A 19-inch rack unit with a 230 V inverter and brake resistor needs a removable, earthed lid over its top and both sides. Its tray is 407 wide and 300 deep with outside bend radii of 3; from the tray's underside and the back of the front panel, its rear wall ends 158.5 up, its side lips have M3 threads 13 up at 40 and 260 back, each side of the front panel has a bracket whose M3 screw enters the cover 124 up and 20 back, and an earth lead reaches the top 126 back and 40 left of the middle. The unit slides out between strips 446 apart and beneath a neighbour 167 up, a fan in its rear wall draws 20 m³/h to carry off up to 140 W, no finger may reach inside, and 40 covers are needed a year.

The cover has to close the case, let cooling air in and come off with a few screws. It is 1.5 steel DC01, laser cut and folded, and powder coated except at the earth point. The front panel and the tray's rear wall already close the ends, so a U with two bends is enough. It is 407 wide inside, to fit over the tray, and its top rests on the rear wall. The sides stop 3 above the tray's underside, where the tray's bends begin.

Each side has twelve slots of 60 x 4. Together they open 5,700 mm², so the air enters at 20/3,600/0.0057 = 1 m/s. A slot 4 wide keeps fingers out.

Holes of 3.4 pass the tray's screws. The brackets' screws need threads here, and 1.5 sheet would give M3 only three turns, so those holes are 4.2 and take clinch nuts. A 5 hole in the top takes the earth stud.

The part in FreeCAD (millimetres):

```python
"""Drive cover, drawn upside down: its top lies on z = 0, its sides point to +z and y runs toward the front panel.
The tray's underside is at z = 160 and the back of the front panel at y = 150."""

import FreeCAD as App
import Part
from FreeCAD import Vector
import math

X, Y, Z = Vector(1, 0, 0), Vector(0, 1, 0), Vector(0, 0, 1)
BOTH = (-1, 1)
SLOT_Z = 195
SLOT_PITCH = 50
FASCIA_Y = 1
FASCIA_T = 3
CASE_Y = FASCIA_Y + FASCIA_T
FASCIAS = {"blank": (160.5, 43), "power": (204, 194.5), "drive": (399, 176.5), "gauge": (576, 87.5), "operator": (664, 195.5)}  # lower edge, height
SHEET = 1.5
SHELF_BOLT = 14
CLINCH_HOLE = 4.2
SHELF_ZS = [SLOT_Z + k * SLOT_PITCH + SHELF_BOLT for k in (0, 4, 10)]
CASE_W = 410
CASE_SCREW_Z = 13
CASES = {"power": (SHELF_ZS[0], 165, 480), "drive": (SHELF_ZS[1], 160, 300), "gauge": (582, 74, 240)}  # floor, height, depth
HANDLE_PITCH = 96
HANDLE_V = {"power": 101, "drive": 86}
EAR_SCREW = 20
EAR_VS = {**{unit: v + HANDLE_PITCH / 2 for unit, v in HANDLE_V.items()}, "gauge": 60}  # height of the brackets' screws above each front panel's lower edge
COVER_EARTHS = {"power": (-150, 330), "drive": (-40, 130)}  # right of the middle, and back from the rack's front, which lies CASE_Y before the back of the front panel


def rod(points, way, d, length):
    return [Part.makeCylinder(d / 2, length, Vector(*p), way) for p in points]


def pan(wide, deep, t, h):
    """Sheet on z = 0 with lips bent up at +x and -x; the inside radius is one thickness."""
    x = wide / 2
    bend = x - 2 * t

    def point(u, v):
        return Vector(u, -deep / 2, v)

    def line(a, b):
        return Part.LineSegment(point(*a), point(*b)).toShape()

    def arc(side, r):
        c = r * math.sqrt(0.5)
        return Part.Arc(
            point(side * bend, 2 * t - r),
            point(side * (bend + c), 2 * t - c),
            point(side * (bend + r), 2 * t),
        ).toShape()

    edges = [
        line((-bend, 0), (bend, 0)),
        arc(1, 2 * t),
        line((x, 2 * t), (x, h)),
        line((x, h), (x - t, h)),
        line((x - t, h), (x - t, 2 * t)),
        arc(1, t),
        line((bend, t), (-bend, t)),
        arc(-1, t),
        line((t - x, 2 * t), (t - x, h)),
        line((t - x, h), (-x, h)),
        line((-x, h), (-x, 2 * t)),
        arc(-1, 2 * t),
    ]
    return Part.Face(Part.Wire(edges)).extrude(Y * deep)


def slot(y, z, length, width):
    """Slot along y, cut through both lips."""
    r = width / 2
    s = length / 2 - r
    a, b = Vector(-CASE_W, y - s, z - r), Vector(-CASE_W, y + s, z - r)
    c, d = Vector(-CASE_W, y + s, z + r), Vector(-CASE_W, y - s, z + r)
    wire = Part.Wire([
        Part.LineSegment(a, b).toShape(),
        Part.Arc(b, Vector(-CASE_W, y + s + r, z), c).toShape(),
        Part.LineSegment(c, d).toShape(),
        Part.Arc(d, Vector(-CASE_W, y - s - r, z), a).toShape(),
    ])
    return Part.Face(wire).extrude(X * (2 * CASE_W))


unit = "drive"

floor, high, deep = CASES[unit]
piece = pan(CASE_W, deep, SHEET, high - 3)

holes = rod([(-CASE_W / 2, s * (deep / 2 - 40), high - CASE_SCREW_Z) for s in BOTH], X, 3.4, CASE_W)
holes += rod([(-CASE_W / 2, deep / 2 - EAR_SCREW, floor + high - FASCIAS[unit][0] - EAR_VS[unit])], X, CLINCH_HOLE, CASE_W)
if unit in COVER_EARTHS:
    holes += rod([(COVER_EARTHS[unit][0], CASE_Y + deep / 2 - COVER_EARTHS[unit][1], 0)], Z, 5, SHEET)

columns, rows = deep // 100, high // 35
for i in range(columns):
    for j in range(rows):
        y = (i - (columns - 1) / 2) * 70
        z = 0.4 * high + (j - (rows - 1) / 2) * 12
        holes.append(slot(y, z, 60, 4))

result = piece.cut(holes)
Part.show(result)
```
